Four hand-turned screws lift and level a heavy vehicle, each under up to 25 kN; 80 are made a year. Heights are from the centre of the ball joint at the foot. The screw runs in a Tr 64 x 12 nut with a 52 mm bore, 122 long, whose lower face is at 75 in the travel position. From there the screw must rise 55 and sink 105. It is put in from above, foot end first. Below, it rests in a spherical cup of 22 mm radius that tilts 3°, and an M10 shoulder screw from underneath keeps the foot on. A 25 mm cross bar turns it under light load and must stay 100 clear of the nut. Under full load a long wrench with a 19 mm hexagon bit does it, with 140 N m.

One bar of C45 can carry everything, turned in line from ball to head. The nut covers heights 20 to 302 over its travel, and the thread runs from 18 to 378.

The foot end must pass the nut's 52 mm bore. The ball is 44 mm across and the neck 36 mm, where 25 kN gives 25 MPa. The ball's underside is cut flat and tapped M10 for the shoulder screw.

The head is 50 mm, just under the 51 mm thread root, so the threading tool runs out freely. Its 25.5 mm cross hole lies at 418, which is 116 above the nut at the lowest point, and leaves about 12 mm of wall each side. A hexagon socket, 19.2 mm across and 12 deep, is broached in the top over a round pilot. Under it, an M10 thread takes a set screw that holds the bar.

The part in CadQuery (millimetres):

```python
"""Jack screw. Tr 64 x 12; the origin is the centre of its ball."""

import math
import cadquery as cq

ARM_Z = 175
JACK_D = 64
JACK_LEAD = 12
JACK_DEPTH = 6.5
JACK_ROOT = 4.1
JACK_THREAD = (18, 378)
JACK_HEAD = (50, 455)
JACK_BALL = 22
JACK_NECK = 36
JACK_SOCKET, JACK_PILOT = (19.2, 12), (19.5, 14)  # takes a 19 mm hexagon bit and a long wrench, to level the laden vehicle
BAR_D = 25
BAR_Z = 418
FOOT_Z = 38
FOOT_BALL = 62
BALL_Z, BALL_FLAT = FOOT_Z + FOOT_BALL, 20.5


def section(profile):
    """Half the section of a round piece from (diameter, height) corners."""
    return cq.Workplane("XZ").polyline([(d / 2, z) for d, z in profile]).close()


def thread_grooves(floor_d, mouth_d, floor_w, start, turns):
    """The turns of a right-hand trapezoidal groove of 30 degrees."""
    mouth_w = floor_w + abs(mouth_d - floor_d) * math.tan(math.radians(15))
    groove = section([(floor_d, -floor_w / 2), (mouth_d, -mouth_w / 2), (mouth_d, mouth_w / 2), (floor_d, floor_w / 2)])
    turn = cq.Wire.makeHelix(JACK_LEAD, JACK_LEAD, floor_d / 2).Edges()[0]
    path = cq.Wire.assembleEdges([turn.moved(cq.Location((0, 0, JACK_LEAD * k))) for k in range(turns)])
    return groove.sweep(path, isFrenet=True, transition="transformed", clean=False).translate((0, 0, start))


JACK_NECK_Z = math.sqrt(JACK_BALL ** 2 - (JACK_NECK / 2) ** 2)
JACK_PHASE = (ARM_Z - BALL_Z + JACK_LEAD / 2) % JACK_LEAD
JACK_PILOT_TIP = JACK_PILOT[1] + JACK_PILOT[0] / 2 / math.tan(math.radians(70))

(low, high), (head_d, top) = JACK_THREAD, JACK_HEAD
flat = (math.sqrt(JACK_BALL ** 2 - BALL_FLAT ** 2), -BALL_FLAT)
screw = (
    cq.Workplane("XZ")
    .moveTo(*flat)
    .threePointArc((JACK_BALL, 0), (JACK_NECK / 2, JACK_NECK_Z))
    .lineTo(JACK_NECK / 2, low)
    .lineTo(head_d / 2, low)
    .lineTo(JACK_D / 2, low + 7)
    .lineTo(JACK_D / 2, high - 7)
    .lineTo(head_d / 2, high)
    .lineTo(head_d / 2, top - 2)
    .lineTo(head_d / 2 - 2, top)
    .lineTo(0, top)
    .lineTo(0, -BALL_FLAT)
    .close()
    .revolve(360, (0, 0, 0), (0, 1, 0))
)
screw = screw.cut(
    thread_grooves(JACK_D - 2 * JACK_DEPTH, JACK_D + 2, JACK_ROOT, JACK_PHASE, round((high - low) / JACK_LEAD) + 1)
)

# tommy bar hole, and the bore from the socket down to it
screw = screw.cut(cq.Workplane("YZ", origin=(0, 0, BAR_Z)).circle(BAR_D / 2 + 0.25).extrude(head_d, both=True))
screw = screw.cut(cq.Workplane("XY", origin=(0, 0, top)).circle(5).extrude(BAR_Z - top))

# hexagon socket and its pilot
pilot = section([(0, top), (JACK_PILOT[0], top), (JACK_PILOT[0], top - JACK_PILOT[1]), (0, top - JACK_PILOT_TIP)])
screw = screw.cut(pilot.revolve(360, (0, 0, 0), (0, 1, 0)))
screw = screw.cut(
    cq.Workplane("XY", origin=(0, 0, top)).polygon(6, 2 * JACK_SOCKET[0] / math.sqrt(3)).extrude(-JACK_SOCKET[1])
)

# blind hole in the flat of the ball
screw = screw.cut(cq.Workplane("XY", origin=(0, 0, -BALL_FLAT)).circle(5).extrude(23))

result = screw
```
